Four wires of a data cable are punched down side by side into metal contacts. This part holds the contacts and guides the wires. Measure from the board's top (z = 0) and the part's centre.

- Contacts: four, 3.81 mm apart, 0.6 mm thick and 2.9 wide, from z = 2.2 to 14.2. Barbs 3.25 mm across at z = 3.2; tails 0.88 x 0.6 mm go down into the board. They stand at 45° to the wire, two one way and two the other.
- Wires: insulation 0.8 mm and thicker, laid across the row, driven in from above by a 110 or LSA tool with 150 N. They come to rest at z = 11 and must stay put.
- A 1.2 mm plate covers the board, with an opening of 4.2 x 15 mm here. This part keeps it down.
- Like parts follow every 17 mm lengthwise and 15.75 mm sideways, with a 7.5 mm cable between.
- Fingers must not touch the contacts. V-0.
- 960,000 a year.

At nearly a million a year this is a job for a multi-cavity mould, so it has draft and no undercuts. Polycarbonate V0 is tough enough for the tool's blows.

The block is 5.8 x 16.6 mm and 17 mm high, which leaves 9.95 mm beside it for the cable. It stands on a foot of 3.8 x 14.6 mm: 150 N over about 51 mm² is 3 MPa. The ledge round the foot lies 0.2 mm above the plate and keeps it down without resting on it. The mould parts there.

Each contact has a 2.8 mm square pocket with flattened corners. At the barbs the flats are about 3.08 mm apart, so barbs of 3.25 mm bite. The holes for the tails are 1.2 mm wide: a tail measures 1.07 mm across its corners, so in a 1 mm hole the corners would shave the plastic on the way in.

The wire slots are 1 mm wide, with a flared mouth and a floor at z = 11. At both ends ribs narrow them to 0.7 mm and pinch the insulation. The contacts' tips end 2.8 mm below the top, away from fingers.

CAD program (FreeCAD, mm):

```python
"""IDC block."""

import math

import FreeCAD as App
import Part
from FreeCAD import Vector

SHROUD_T = 1.2
SHROUD_PLAY = 0.2
DRAFT = 0.5
WAYS = [(i - 1.5) * 3.81 for i in range(4)]
BLOCK_W, BLOCK_L, BLOCK_H, BLOCK_FLOOR = 5.8, 16.6, 17, 2.2
FOOT_W, FOOT_L, FOOT_H = 3.8, 14.6, SHROUD_T + SHROUD_PLAY  # the shroud lies under the ledge round the foot
CORNER_R = 0.5
POCKET, POCKET_FLAT, WIRE_SLOT, WIRE_Z, WIRE_LEAD, TAIL_HOLE = 2.8, 0.45, 1, 11, 0.8, 1.2  # a tail measures 1.07 across its corners
RIB_GAP, RIB_T = 0.7, 0.8  # ribs at both ends of a wire slot pinch insulation of 0.8 and more


def both_sides(half):
    """Corners of the right half, continued round the left."""
    return half + [(-x, z) for x, z in reversed(half)]


def frustum(bottom, top, height):
    """Solid between two centred rectangles, the bottom one at z = 0."""
    (x1, y1), (x2, y2) = bottom, top
    wedge = Part.makeWedge(
        -x1 / 2, 0, -y1 / 2, -y2 / 2, -x2 / 2,
        x1 / 2, height, y1 / 2, y2 / 2, x2 / 2,
    )
    return wedge.rotated(Vector(0, 0, 0), Vector(1, 0, 0), 90)


foot = Part.makeBox(FOOT_W, FOOT_L, FOOT_H, Vector(-FOOT_W / 2, -FOOT_L / 2, 0))

# drafted block: two crossing frustums and a quarter cone in each corner
height = BLOCK_H - FOOT_H
inset = height * math.tan(math.radians(DRAFT))
core_w, core_l = BLOCK_W - 2 * CORNER_R, BLOCK_L - 2 * CORNER_R
across = frustum((BLOCK_W, core_l), (BLOCK_W - 2 * inset, core_l), height)
along = frustum((core_w, BLOCK_L), (core_w, BLOCK_L - 2 * inset), height)
parts = [along.translated(Vector(0, 0, FOOT_H)), foot]
for i, (sx, sy) in enumerate([(1, 1), (-1, 1), (-1, -1), (1, -1)]):
    corner = Part.makeCone(
        CORNER_R, CORNER_R - inset, height, Vector(0, 0, 0), Vector(0, 0, 1), 90
    )
    corner = corner.rotated(Vector(0, 0, 0), Vector(0, 0, 1), 90 * i)
    parts.append(corner.translated(Vector(sx * core_w / 2, sy * core_l / 2, FOOT_H)))
block = across.translated(Vector(0, 0, FOOT_H)).multiFuse(parts).removeSplitter()

# a contact's barbs bite two of each pocket's corner flats
depth = BLOCK_H - BLOCK_FLOOR
inset = depth * math.tan(math.radians(DRAFT))
over_flats = (POCKET - POCKET_FLAT) * math.sqrt(2)
square, diamond = [
    frustum((w - 2 * inset, w - 2 * inset), (w, w), depth) for w in (POCKET, over_flats)
]
pocket = square.common(diamond.rotated(Vector(0, 0, 0), Vector(0, 0, 1), 45))
for y in WAYS:
    block = block.cut(pocket.translated(Vector(0, y, BLOCK_FLOOR)))

# wire slots; their ribs hold a wire that is laid in
for gap, reach in ((RIB_GAP, BLOCK_W), (WIRE_SLOT, BLOCK_W / 2 - RIB_T)):
    corners = both_sides([
        (gap / 2 - 0.04, WIRE_Z),
        (gap / 2, BLOCK_H - 2 * WIRE_LEAD),
        (WIRE_SLOT / 2 + WIRE_LEAD, BLOCK_H),
    ])
    outline = Part.makePolygon([Vector(-reach, y, z) for y, z in corners + corners[:1]])
    slot = Part.Face(outline).extrude(Vector(2 * reach, 0, 0))
    for y in WAYS:
        block = block.cut(slot.translated(Vector(0, y, 0)))

for y in WAYS:
    block = block.cut(Part.makeCylinder(TAIL_HOLE / 2, BLOCK_H, Vector(0, y, 0)))

result = block.removeSplitter()
Part.show(result)
```
